- Upper abutment of a drive wheel's suspension spring. Two per robot, 120 a year.
- Origin: the spring's axis, on the top face of a fixed 4 mm roof plate. The spring, 34 mm across, rises through a 38 mm hole in it.
- The spring's turned upper seat is 34 mm across and hangs under this part on one central M6 screw, which comes from below.
- The roof plate has M5 threads at x = ±13, y = ±30.
- Spring force: 246 N at rest, 344 N at full travel.
- The spring is 41 mm longer when free. It must be drawn down safely with hand tools, from above.
- Neighbours leave 40 mm either side in x and 65 mm in y.

The plate is both the spring's lid and the tool that compresses it. Four long M5 screws pass through it into the roof plate. With 50 mm screws, 6 mm of plate and a 41 mm gap, 3 mm of thread already engages while the spring is free. Turning them in rotation then draws the plate down flat, with no spring compressor.

I laser-cut it from 6 mm 304. At full travel the spring lifts the middle with 344 N between screws 60 mm apart: 344 × 60 / 4 = 5,160 N·mm. Across the central thread, 40 × 6² / 6 = 240 mm³ remain, so the stress is 22 MPa.

The thickness also gives the seat's M6 screw six turns of thread, tapped in a jig. The screw holes are 5.5 mm. The outline, 46 × 80 mm with 8 mm corners, covers the 38 mm hole and leaves 10 mm from the screw centres to the ends. Tumbling takes off the sharp edges.

The model, in CadQuery:

```python
"""Spring plate."""

import cadquery as cq

BOTH = (1, -1)  # left then right, or rear then front
ENDS = (-1, 1)  # front then rear
CLEAR = {3: 3.4, 4: 4.5, 5: 5.5, 6: 6.6, 8: 9.0}
SPRING_PLATE_T = 6
SPRING_SCREWS = [(s * 13, e * 30) for e in ENDS for s in BOTH]


def make_spring_plate():
    return (
        cq.Workplane("XY")
        .box(46, 80, SPRING_PLATE_T, centered=(True, True, False))
        .edges("|Z")
        .fillet(8)
        .faces(">Z")
        .workplane(origin=(0, 0, SPRING_PLATE_T))
        .hole(6)
        .pushPoints(SPRING_SCREWS)
        .hole(CLEAR[5])
    )


result = make_spring_plate()
```
